The rear end of a driverless tug needs an outer wall for the top of its body, which also lets a small fan breathe. Heights count from the wall's lower edge, lengths from the seam where the side panels begin.

- Outline in plan: 590 mm wide, square to the seam, end face 262 mm from it, outer corners R90.
- Below lies a 15 mm steel rib of the same outline. A 3 mm deck rim fits inside the top, flush at 67 mm. Both are steel and can be welded.
- On one side a fan blows through a 44 mm hole, on the other sits a sounder. Both are centred 20 mm from the seam and 10 mm up, in a frame wall 14 mm inside the skin.
- Open area at least 800 mm² a side, no gap wider than 4 mm, end face closed.
- Indoor use, painted surroundings, no load.
- 100 a year, without press tools.

With no load to carry, this is a skin: 2 mm DC01, cut by laser as a strip about 1,034 mm long and 67 mm high, then rolled round the two R90 corners. It is welded to the rib and the rim and painted with them.

The vents are cut in the same laser run, so they need no tool. Each side has six slots 3.5 mm high, which keeps them under the 4 mm limit. They are 63 to 26 mm long, shorter toward the bottom, and together open about 920 mm². The pitch of 8 mm leaves 4.5 mm of metal between slots. All of them end 9 mm from the seam, which keeps that edge whole and puts them close to the fan. Air reaches the higher slots through the 14 mm space behind the skin. The end face stays plain.

The model, in FreeCAD:

```python
"""Rear top band. The origin lies on the outside of the end face, midway across, at the lower edge; +y runs toward the seam, which is at y = 262. DECK_Z, WAIST_Z and VENT_Z count from the floor."""

import math

import FreeCAD as App
import Part
from FreeCAD import Vector

BODY_L = 1620
BODY_W = 590
CORNER_R = 90
DECK_Z = 285
WAIST_Z = (100, 203)
RIB_T = 15
SKIN_T = 2
SEAM_Y = 548
SHELL_L = BODY_L / 2 - SEAM_Y
VENT_LENGTHS, VENT_Z, VENT_PITCH, VENT_H, VENT_END = (63, 56, 48, 41, 33, 26), 275, 8, 3.5, 9


def shell_plan(inset):
    """The end of the body in plan, as far as the seam."""
    x = BODY_W / 2 - inset
    cx = BODY_W / 2 - CORNER_R
    r = CORNER_R - inset
    d = r * math.sqrt(0.5)
    p1 = Vector(-x, SHELL_L, 0)
    p2 = Vector(-x, CORNER_R, 0)
    p3 = Vector(-cx, inset, 0)
    p4 = Vector(cx, inset, 0)
    p5 = Vector(x, CORNER_R, 0)
    p6 = Vector(x, SHELL_L, 0)
    edges = [
        Part.LineSegment(p1, p2).toShape(),
        Part.Arc(p2, Vector(-cx - d, CORNER_R - d, 0), p3).toShape(),
        Part.LineSegment(p3, p4).toShape(),
        Part.Arc(p4, Vector(cx + d, CORNER_R - d, 0), p5).toShape(),
        Part.LineSegment(p5, p6).toShape(),
        Part.LineSegment(p6, p1).toShape(),
    ]
    return Part.Face(Part.Wire(edges))


def band(inset, height):
    outer = shell_plan(inset).extrude(Vector(0, 0, height))
    inner = shell_plan(inset + SKIN_T).extrude(Vector(0, 0, height))
    return outer.cut(inner)


def make_front_top_band():
    return band(0, DECK_Z - WAIST_Z[1] - RIB_T)


def vent(length, z):
    """A slot right across the body, its end VENT_END short of the seam."""
    x = -BODY_W
    r = VENT_H / 2
    y1 = SHELL_L - VENT_END - length + r
    y2 = SHELL_L - VENT_END - r
    edges = [
        Part.LineSegment(Vector(x, y1, z - r), Vector(x, y2, z - r)).toShape(),
        Part.Arc(Vector(x, y2, z - r), Vector(x, y2 + r, z), Vector(x, y2, z + r)).toShape(),
        Part.LineSegment(Vector(x, y2, z + r), Vector(x, y1, z + r)).toShape(),
        Part.Arc(Vector(x, y1, z + r), Vector(x, y1 - r, z), Vector(x, y1, z - r)).toShape(),
    ]
    return Part.Face(Part.Wire(edges)).extrude(Vector(2 * BODY_W, 0, 0))


upper = make_front_top_band()
for k, length in enumerate(VENT_LENGTHS):
    upper = upper.cut(vent(length, VENT_Z - k * VENT_PITCH - WAIST_Z[1] - RIB_T))

result = upper
Part.show(result)
```
